This frame carries a cable slitter's blade and roller. Sizes are in mm, from the base's top on the depth screw's axis.

- Base: M6 threads 45 each side, 2.5 rearward.
- Depth screw: M10, turns in the top; collar stops 165 up.
- Blade carrier: 54.5 wide, 18 forward to 25 rearward, slides up and down with 0.1 side play, always covering heights 102 to 124.
- Axle screws: 8.5 head each side, travelling from 88.4 (stop) to 114.4.
- Shaft: 12, crosswise, 57 up; may rise 0.2. Bearing units outside each take two M6 screws 48 apart, leaning up to 12°, top forward.
- Keeper: right side, M6, 80 and 104 up, 17.5 rearward.
- Steel lugs, fixed outside: 38 up in front, 61 up behind.

Cutting forces screw and shaft 400 N apart; the top may give 0.03. A jam loads the left bearing with about 1,200 N. Dusty sheds; 4,000 a year.

Blade and roller push apart, so one piece carries both: 45 × 5 mm flat bar, bent four times to a hat section. S235 takes the lugs' welds. The top sees 400 × 55.5 / 4 = 5,550 N mm, or 38 MPa beside the screw's thread, and gives about 0.015 mm.

A bent gap won't hold 0.1 mm. The legs stand 55.5 mm apart, and the left one has three M6 threads for gib screws, 104 and 121 mm up, where they always meet the carrier.

Slots 8.8 mm wide guide the axle heads and end 84.15 mm up, as the stop. The 12.2 mm shaft holes are milled in the same set-up. With upright bearing screws, only 0.15 mm would part the upper thread from the slot; a lean of 12° leaves 2 mm.

The feet are faced to 4 mm, to sit flat. Whether one screw in each holds a jam is to be tested.

The part in OpenSCAD (millimetres):

```openscad
// Frame. One flat bar bent to a hat section, and faced under its feet.

$fn = 96;
eps = 0.01;

M6 = 6;
M10 = 10;
CLEAR_M6 = 6.6;
UNIT_PITCH = 48;
UNIT_TILT = 12;
AXLE_DROP = 41;
AXLE_HEAD = 8.5;  // ISO 4762, M5
FRAME_T = 5;
FRAME_R = 5;
FRAME_W = 65.5;
FRAME_FRONT = -20;
FRAME_REAR = 25;
FRAME_H = 170;
FOOT_X = 54;
FOOT_SCREW_X = 45;
FOOT_T = 4;
SHAFT_H = 57;
SHAFT_HOLE = 12.2;  // milled with the slot: it keeps the roller within 0.11 of its height, however the flange units are shifted
CARRIER_TOP = 143;
SLOT_TOP = 133;
SLOT_W = AXLE_HEAD + 0.3;
LEG_IN = FRAME_W / 2 - FRAME_T;
LEG_OUT = FRAME_W / 2;
FRAME_D = FRAME_REAR - FRAME_FRONT;
FRAME_MID = (FRAME_REAR + FRAME_FRONT) / 2;
AXLE_H = CARRIER_TOP - AXLE_DROP;
UNIT_HOLES = [for (s = [1, -1])
    [-s * UNIT_PITCH / 2 * sin(UNIT_TILT), SHAFT_H + s * UNIT_PITCH / 2 * cos(UNIT_TILT)]];
GIB_FRONT = -12;
GIB_REAR = 17;
GIB_LOW = 104;
GIB_HIGH = 121;
GIB_SCREWS = [[GIB_FRONT, GIB_LOW], [GIB_REAR, GIB_LOW], [GIB_FRONT, GIB_HIGH]];
KEEPER_Y = 17.5;
KEEPER_SCREWS = [104, 80];
BLADE_D = 44;
V_BOTTOM_D = 18;
EDGE_GAP = 0.4;
DOWN = AXLE_H - BLADE_D / 2 - SHAFT_H - V_BOTTOM_D / 2 - EDGE_GAP;
SLOT_BOTTOM = AXLE_H - DOWN - AXLE_HEAD / 2;

sole = FOOT_T - FRAME_T;

function arc(centre, r, from, to, n = $fn / 4) =
    [for (i = [0 : n]) let (a = from + (to - from) * i / n) centre + r * [cos(a), sin(a)]];

module half_hat() {
    shoulder = [LEG_IN - FRAME_R, FRAME_H - FRAME_T - FRAME_R];  // bend centres
    ankle = [LEG_OUT + FRAME_R, FOOT_T + FRAME_R];
    polygon(concat(
        [[-eps, FRAME_H]],
        arc(shoulder, FRAME_R + FRAME_T, 90, 0),
        arc(ankle, FRAME_R, 180, 270),
        [[FOOT_X, FOOT_T], [FOOT_X, sole]],
        arc(ankle, FRAME_R + FRAME_T, 270, 180),
        arc(shoulder, FRAME_R, 0, 90),
        [[-eps, FRAME_H - FRAME_T]]
    ));
}

module hat() {
    intersection() {
        union() {
            half_hat();
            mirror([1, 0]) half_hat();
        }
        // faced under the feet
        translate([-FOOT_X - 1, 0]) square([2 * FOOT_X + 2, FRAME_H + 1]);
    }
}

// Cuts a (y, z) profile along x, from x0 to x1
module cut_x(x0, x1) {
    translate([x0, 0, 0]) rotate([90, 0, 90]) linear_extrude(x1 - x0) children();
}

module frame() {
    difference() {
        translate([0, FRAME_REAR, 0]) rotate([90, 0, 0]) linear_extrude(FRAME_D) hat();

        // both legs: axle slot, shaft hole, threads for the flange unit
        cut_x(-LEG_OUT - eps, LEG_OUT + eps) {
            hull()
                for (h = [SLOT_BOTTOM + SLOT_W / 2, SLOT_TOP - SLOT_W / 2])
                    translate([0, h]) circle(d = SLOT_W);
            translate([0, SHAFT_H]) circle(d = SHAFT_HOLE);
            for (p = UNIT_HOLES) translate(p) circle(d = M6);
        }

        // right leg: threads for the keeper
        cut_x(0, LEG_OUT + eps)
            for (h = KEEPER_SCREWS) translate([KEEPER_Y, h]) circle(d = M6);

        // left leg: threads for the gib screws
        cut_x(-LEG_OUT - eps, 0)
            for (p = GIB_SCREWS) translate(p) circle(d = M6);

        translate([0, 0, FRAME_H - FRAME_T - eps])
            cylinder(d = M10, h = FRAME_T + 2 * eps);

        for (x = [-FOOT_SCREW_X, FOOT_SCREW_X])
            translate([x, FRAME_MID, -eps])
                cylinder(d = CLEAR_M6, h = FOOT_T + 2 * eps);
    }
}

frame();
```
